A quadcopter frame needs 1,200 arms a year, and one shape should fit all four corners. The datum is the frame's centre, with axes X and Y; this arm lies along X = Y.

1. Two plates clamp it, up to 7 mm apart. The upper plate ends 48 mm out along the arm.
2. M3 screws (2.87 to 2.98 mm over the thread) pass at 21.6, 31.6 and 43 mm, with almost no play.
3. A 2 mm hex key passes at 14.1 mm.
4. The neighbouring arms lie beyond X = 0 and Y = 0 and should give support in a crash. The centre stays open to 7.1 mm.
5. The upper plate's edge is at Y = 29.7. Its window has corners (3.6, 14.5), (14.6, 25.5) and (3.6, 25.5).
6. The motor sits at 130 mm and lifts with 18 N. Its four M3 screws lie along X and Y on a 16 to 19 mm circle, round a 6 mm shaft clip.
7. It must insulate; sheet under €1.

The price and the need to insulate point to phenolic laminate, routed from 6 mm sheet. With a 12 mm shank, the stress at the outer screw hole is 18 × 87/54.6 = 29 MPa, against about 100 MPa at breaking. The pad rises at least 2.2 mm at full thrust, so stiffness is the weak side of this choice and needs a vibration test.

The root is one-sided. A gusset runs to within 0.1 mm of X = 0, and a short heel comes as near to Y = 0. Turned over, the same arm fits the next corner. The seams are then 0.2 mm, and a crash closes them. The gusset's window matches the plate's.

Screw holes are 2.9 mm, so the threads wind through with at most a light drag. The key hole is 3.2 mm.

At the motor, four radial slots 3.2 mm wide cover both circles, round a 6.8 mm hole. The two outer lobes are longer and leave about 5 mm of sheet beyond their slots.

The model, in build123d:

```python
"""Arm. Along +x from the frame's centre; two of the four lie turned over. With its three screws out, an arm slides out along the frame's X."""

import math
from build123d import *

ARM_T = 6
MOTOR_DIAGONAL = 260
MOTOR_R = MOTOR_DIAGONAL / 2
ARM_ANGLES = (45, 135, 225, 315)
ARM_W = 12
FLANK = ARM_W / math.sqrt(2)  # where an arm's flank, drawn on, crosses the frame's axes
STUD_SQUARE = 20  # 20 x 20 M3 flight-controller pattern
INNER_SQUARE = 30.5  # 30.5 x 30.5 M3 flight-controller pattern
STUD_R = STUD_SQUARE / math.sqrt(2)
INNER_R = INNER_SQUARE / math.sqrt(2)
MIDDLE_R = 31.6
OUTER_R = 43
SCREW_RS = (INNER_R, MIDDLE_R, OUTER_R)
ARM_HOLE_D = 2.9
KEY_HOLE_D = 3.2  # through lower plate and arm: a 2 mm key reaches each stud's head in the built frame
SINK_ANGLE = 90
LEAD_IN = 0.3  # at the mouths of the screw and key holes
EDGE_BREAK = 0.2  # on the outline and window, for the wires
MOTOR_CIRCLES = (16, 19)
MOTOR_SLOT_W = 3.2
SHAFT_HOLE_D = 6.8
LOBE_ROOT_W = 10.6
LOBE_TIP_W = 9.5
OUTER_LOBE = 16.5
LOBE_CROWN = 0.7  # the crash guards' tips are convex
LOBE_CROWN_R = 15
INNER_LOBE = 14.4
OUTER_LOBE_R = 2.5
INNER_LOBE_R = 5
CROTCH_R = 4
NECK_R = 8
BODY_Y = 29.7  # front and rear edge of the gussets and of the upper plate
GUSSET_R = 10
ROOT_R = 7.2  # from the centre to the root's end face
ROOT_CORNER_R = 1.5
HEEL_X = 13.5  # front and rear arms butt with a heel
HEEL_R = 2
SEAM = 0.2  # between two roots, each routed to 0.1
RIB_W = 7.2
TRIANGLE_TIP_Y = 14.5
TRIANGLE_BASE_Y = 25.5
TRIANGLE_R = 2
TRIANGLE_POINT_R = 1.5


def turned(x, y, angle):
    """A point turned about the origin."""
    c, s = math.cos(math.radians(angle)), math.sin(math.radians(angle))
    return x * c - y * s, x * s + y * c


def upright(points, z):
    """Places for what goes in from above."""
    return [Location((x, y, z)) for x, y in points]


def from_below(points, z=0):
    """Places for screws and holes that go in from below."""
    return [Location((x, y, z), (180, 0, 0)) for x, y in points]


def in_arm(corners, reach=0):
    """Corners given square to the frame, about a point on the arm's axis, in the arm's own coordinates."""
    return [(u + reach, v, r) for x, y, r in corners for u, v in [turned(x, y, -ARM_ANGLES[0])]]


def across_y(corners):
    """Corners mirrored across the arm's axis."""
    return [(x, -y, r) for x, y, r in reversed(corners)]


def rounded_polygon(corners):
    """A sketch through corners (x, y, radius), anticlockwise."""
    with BuildSketch(mode=Mode.PRIVATE) as shape:
        Polygon(*[(x, y) for x, y, _ in corners], align=None)
        for x, y, r in corners:
            fillet(shape.vertices().sort_by_distance((x, y, 0))[0], r)
    return shape.sketch


ARM_HOLES = [(r, 0) for r in SCREW_RS]
ARM_KEY_HOLES = [(STUD_R, 0)]
TRIANGLE = [
    (RIB_W / 2, TRIANGLE_TIP_Y, TRIANGLE_R),
    (RIB_W / 2 + TRIANGLE_BASE_Y - TRIANGLE_TIP_Y, TRIANGLE_BASE_Y, TRIANGLE_POINT_R),
    (RIB_W / 2, TRIANGLE_BASE_Y, TRIANGLE_R),
]

butt = SEAM / 2
root_corner = ROOT_R * math.sqrt(2) - butt
half_pad = in_arm([
    (FLANK - INNER_LOBE, -INNER_LOBE, NECK_R),
    (LOBE_TIP_W / 2, -INNER_LOBE, INNER_LOBE_R),
    (LOBE_ROOT_W / 2, -LOBE_ROOT_W / 2, CROTCH_R),
    (OUTER_LOBE - LOBE_CROWN, -LOBE_TIP_W / 2, OUTER_LOBE_R),
    (OUTER_LOBE, 0, LOBE_CROWN_R),
    (OUTER_LOBE - LOBE_CROWN, LOBE_TIP_W / 2, OUTER_LOBE_R),
], MOTOR_R)
pad = half_pad + in_arm([(LOBE_ROOT_W / 2, LOBE_ROOT_W / 2, CROTCH_R)], MOTOR_R) + across_y(half_pad)
root = in_arm([
    (BODY_Y - FLANK, BODY_Y, GUSSET_R),
    (butt, BODY_Y, ROOT_CORNER_R),
    (butt, root_corner, ROOT_CORNER_R),
    (root_corner, butt, ROOT_CORNER_R),
    (HEEL_X, butt, ROOT_CORNER_R),
    (HEEL_X, HEEL_X - FLANK, HEEL_R),
])
small, large = MOTOR_CIRCLES
with BuildPart() as arm:
    with BuildSketch():
        add(rounded_polygon(root + pad))
        add(rounded_polygon(in_arm(TRIANGLE)), mode=Mode.SUBTRACT)  # flush with the upper plate's window
    extrude(amount=ARM_T)
    chamfer(arm.faces().filter_by(Axis.Z).edges(), EDGE_BREAK)
    with BuildSketch(), Locations((MOTOR_R, 0)):
        Circle(SHAFT_HOLE_D / 2)
        with PolarLocations((small + large) / 4, 4, start_angle=45):
            SlotCenterToCenter((large - small) / 2, MOTOR_SLOT_W)
    extrude(amount=ARM_T, mode=Mode.SUBTRACT)
    with Locations(*upright(ARM_HOLES, ARM_T), *from_below(ARM_HOLES)):
        CounterSinkHole(ARM_HOLE_D / 2, ARM_HOLE_D / 2 + LEAD_IN, counter_sink_angle=SINK_ANGLE)
    with Locations(*upright(ARM_KEY_HOLES, ARM_T), *from_below(ARM_KEY_HOLES)):
        CounterSinkHole(KEY_HOLE_D / 2, KEY_HOLE_D / 2 + LEAD_IN, counter_sink_angle=SINK_ANGLE)

result = arm.part
```
